Two beams grip the top yoke of a transformer core, one on each side, and press the coils down. Design one. Datum: middle of its length, lower edge, face toward the yoke (x along, "out" from the yoke, "up").
- M16 studs squeeze the yoke at x ±362, 40 up.
- M12 tie rods pull down with 5 kN each at x ±138, 28 out, through pads, 75 long, welded underneath.
- Six blocks, 40 mm square, push back up at x ±74, ±202 and ±350, 22 out.
- M16 hangers lift at x ±400, 25 out, with 1.9 kN each.
- M8 bolts on top at x 0 and ±225, 25 out.
- Brackets, 40 wide, are welded to the outer side at x ±175.
- Room: 864 long, 54 out, 91 up.
- Hot oil; drying at 120 °C.
- 1,200 a year.

The beam needs a flat back for the yoke, a ledge below for the blocks and tie rods, and one above for hangers and bolts. A steel channel with its back to the yoke has all three, and needs only cutting, drilling, two folds and four welded ribs.

I take 80 × 43 mm with 5 mm walls. Rolled channel of that size has tapered flanges, 8 mm thick on average, on which nuts sit askew. So this one is folded from 5 mm plate, with radii of 5 mm inside and 10 mm outside. The 43 mm flanges stay inside the 54 mm allowed. Below, they are flat only from 10 mm out, so each 40 mm block bears on 32 mm of its width: 1.67 kN on 32 × 40 mm is 1.3 MPa, which is little. At 844 mm long it leaves 10 mm at each end of the space.

Bending is worst at a tie rod. The two blocks outside it give 1.67 kN × (212 + 64) mm = 460 N m. With the rod's hole and the folds' rounding taken off and the pad not counted, the section modulus is 13.6 cm³, so the stress is 34 MPa. In a lift each hanger adds at most 1.9 kN × 262 mm = 500 N m, which makes 71 MPa.

Without ribs the lower flange is too weak. A tie rod pulls on it 23 mm out from the web, and the pad spreads that over some 121 mm of its length: 5 kN × 23 mm = 115 N m on 0.50 cm³, or 228 MPa. In a lift the rod can take 1.9 kN more, which makes 315 MPa, and mild steel yields at 235. So at each tie rod two 5 mm ribs are welded to the web and both flanges, 30 mm from the rod toward the middle and 23 mm toward the end. The wider gap lets a spanner in past the bracket, whose edge is 17 mm from the rod. In a lift the nearer rib takes 6.9 kN × 30/53 = 3.9 kN, 23 mm out from the web: 90 N m on the 54 mm that is welded to the web, or 37 MPa. The pad hands the pull to the ribs, and I ask its designer for a section of 30 × 12 mm: together with the flange it then takes 3.9 kN × 23 mm = 90 N m on 0.79 cm³, or 113 MPa. At a hanger the upper flange takes 1.9 kN × 20 mm = 38 N m on 57 mm of its length, or 160 MPa, and holds.

Holes have working clearance: 18 mm for M16, 13.5 for M12 and 9 for M8. They and the ribs are symmetrical about the middle, so one piece serves both sides of the yoke.

CAD program (build123d, mm):

```python
"""Upper clamp."""

from build123d import *

CHANNEL_H, CHANNEL_W, CHANNEL_T, CHANNEL_BEND = 80, 43, 5, 5  # folded from plate, with that inside radius
HANGER_X = 400
CORE_STEPS = ((130, 122), (125, 150), (115, 170), (100, 186), (80, 198), (60, 204))
LIMB_PITCH = 276
CORE_STACK = CORE_STEPS[-1][1]
CLAMP_L = 844
LINER_T = 2
CLAMP_Y = CORE_STACK / 2 + LINER_T
FLANGE_HOLE_Y = 129
M8_HOLE, M10_HOLE, M12_HOLE, M16_HOLE = 9, 11, 13.5, 18
YOKE_STUD_X = 362
TIE_X = LIMB_PITCH / 2
TIE_Y = 132
BRIDGE_X = 225
TIE_RIB_T, TIE_RIB_W, TIE_RIB_CUT = 5, 35, 8
TIE_RIB_XS = (TIE_X - 30, TIE_X + 23)  # further off on the inner side, where the spanner comes in past the bracket
SIDES = (-1, 1)
ON_BASE = (Align.CENTER, Align.CENTER, Align.MIN)
FOOT_HOLES, TIE_HOLES, HANGER_HOLES = ([(s * x, y, d) for s in SIDES] for x, y, d in (
    (LIMB_PITCH, FLANGE_HOLE_Y, M10_HOLE), (TIE_X, TIE_Y, M12_HOLE), (HANGER_X, FLANGE_HOLE_Y, M16_HOLE)))
TOP_HOLES = sorted(HANGER_HOLES + [(x, FLANGE_HOLE_Y, M8_HOLE) for x in (-BRIDGE_X, 0, BRIDGE_X)])


def outline(*corners, plane=Plane.XZ):
    """A closed outline through (u, v), or (u, v, radius) where the corner is rounded."""
    with BuildSketch(plane) as sketch:
        with BuildLine():
            Polyline(*[corner[:2] for corner in corners], close=True)
        make_face()
        for u, v, radius in (corner for corner in corners if len(corner) == 3):
            fillet(sketch.vertices().sort_by_distance((u, v, 0))[0], radius)
    return sketch.sketch


def barrel(d, z0, z1, mode=Mode.ADD):
    """A round length on the z axis of the piece in hand."""
    with Locations((0, 0, min(z0, z1))):
        Cylinder(d / 2, abs(z1 - z0), align=ON_BASE, mode=mode)


def bore(d, z0, z1):
    barrel(d, z0, z1, Mode.SUBTRACT)


def channel(h, w):
    """A folded channel's section across x, its back on y = 0 and its lower flange on z = 0."""
    t, r = CHANNEL_T, CHANNEL_BEND
    return outline((0, 0, r + t), (w, 0), (w, t), (t, t, r), (t, h - t, r), (w, h - t), (w, h), (0, h, r + t), plane=Plane.YZ)


def tie_rib(h, x):
    """Fits between the channel's flanges at that x; its corners are cut off to clear the folds."""
    t, cut, edge = CHANNEL_T, TIE_RIB_CUT, CHANNEL_T + TIE_RIB_W
    return outline((t + cut, t), (edge, t), (edge, h - t), (t + cut, h - t), (t, h - t - cut), (t, t + cut), plane=Plane.YZ.offset(x))


h = CHANNEL_H
w = CHANNEL_W
lower_holes = TIE_HOLES
upper_holes = TOP_HOLES

with BuildPart() as clamp:
    extrude(channel(h, w), CLAMP_L / 2, both=True)
    for rib_x in [s * x for s in SIDES for x in TIE_RIB_XS]:
        extrude(tie_rib(h, rib_x), TIE_RIB_T / 2, both=True)  # welded in, they keep the tie rods from bending the lower flange
    with Locations(*[(s * YOKE_STUD_X, 0, h / 2) for s in SIDES]):
        Cylinder(M16_HOLE / 2, 2 * CHANNEL_T, rotation=(90, 0, 0), mode=Mode.SUBTRACT)
    for z, holes in ((0, lower_holes), (h - CHANNEL_T, upper_holes)):
        for x, y, d in holes:
            with Locations((x, y - CLAMP_Y)):
                bore(d, z, z + CHANNEL_T)

result = clamp.part
```
